Twelve fibres, each in a loose 0.9 mm tube, leave the back of a plug inside a fibre cassette and soon turn off toward their loops. Give them a boot that eases that first bend.

The datum is the rear face of the plug's block, 11 x 6.6. A neck 6.2 x 5.2 with 1 mm corners stands 9 mm out of it. The tubes come out of the neck's end in four columns of three, 0.95 apart, from a block 4.4 x 3.4 that is already glued in. So the boot need not hold the fibres; it only has to stay on the neck by itself. It is threaded onto the tubes first and pushed onto the neck once the plug is closed.

Temperature is -10 to +60 °C, and no cord pull reaches it. 50,000 a year.

Since nothing pulls on it, the boot can be a plain soft sleeve, moulded in TPE and drawn along its axis off one stepped core.

Its grip bore is 5.9 x 4.9, 0.3 less than the neck each way, and 9.2 deep, so it stretches on and stays by friction. Beyond the neck the bore steps down to 4.6 x 3.6 and narrows by 1 degree toward the tip. The bundle of tubes measures about 3.75 x 2.8, so the tubes stay together but can still slide.

Outside it goes from 9.5 x 6.6 at the base, within the outline of the plug's block, to 6.6 x 6 at the tip. The sides lose most, so the boot bends more easily sideways toward its end. It is 17.6 long, which leaves 8.6 mm beyond the neck to guide the bend. The gate is at the base.

The model, in CadQuery:

```python
"""MPO boot. Stretched over the neck; it eases the tubes' bend and holds nothing."""

import cadquery as cq

WALL = 1.5
DRAFT = 1
GAP = 0.2
STRETCH = 0.3
SLEEVE_END = 21
SLEEVE_R = 1.8
SLEEVE_TRAVEL = 2.4
BLOCK_W, BLOCK_H, BLOCK_T, BLOCK_R, MPO_BOOT_END, MPO_BOOT_TIP = 11, 6.6, 2, 1, 43, (6.6, 6)
NECK_W = 6.2
NECK_H = 5.2
NECK_L = 9
FAN_W = 4.4
FAN_H = 3.4
MPO_END = SLEEVE_END + SLEEVE_TRAVEL
MPO_BOOT_L = MPO_BOOT_END - MPO_END - BLOCK_T


def rounded_rect(width, height, radius):
    return cq.Sketch().rect(width, height).vertices().fillet(radius).reset()


base = rounded_rect(BLOCK_W - WALL, BLOCK_H, SLEEVE_R)
tip = rounded_rect(*MPO_BOOT_TIP, SLEEVE_R)

neck = (
    cq.Workplane("XY")
    .placeSketch(rounded_rect(NECK_W - STRETCH, NECK_H - STRETCH, BLOCK_R))
    .extrude(NECK_L + GAP)
)
fan = (
    cq.Workplane("XY")
    .workplane(offset=NECK_L)
    .placeSketch(rounded_rect(FAN_W + GAP, FAN_H + GAP, BLOCK_R))
    .extrude(MPO_BOOT_L, taper=DRAFT)
)

boot = (
    cq.Workplane("XY")
    .placeSketch(base, tip.moved(cq.Location(cq.Vector(0, 0, MPO_BOOT_L))))
    .loft()
    .cut(neck)
    .cut(fan)
)

result = boot
```
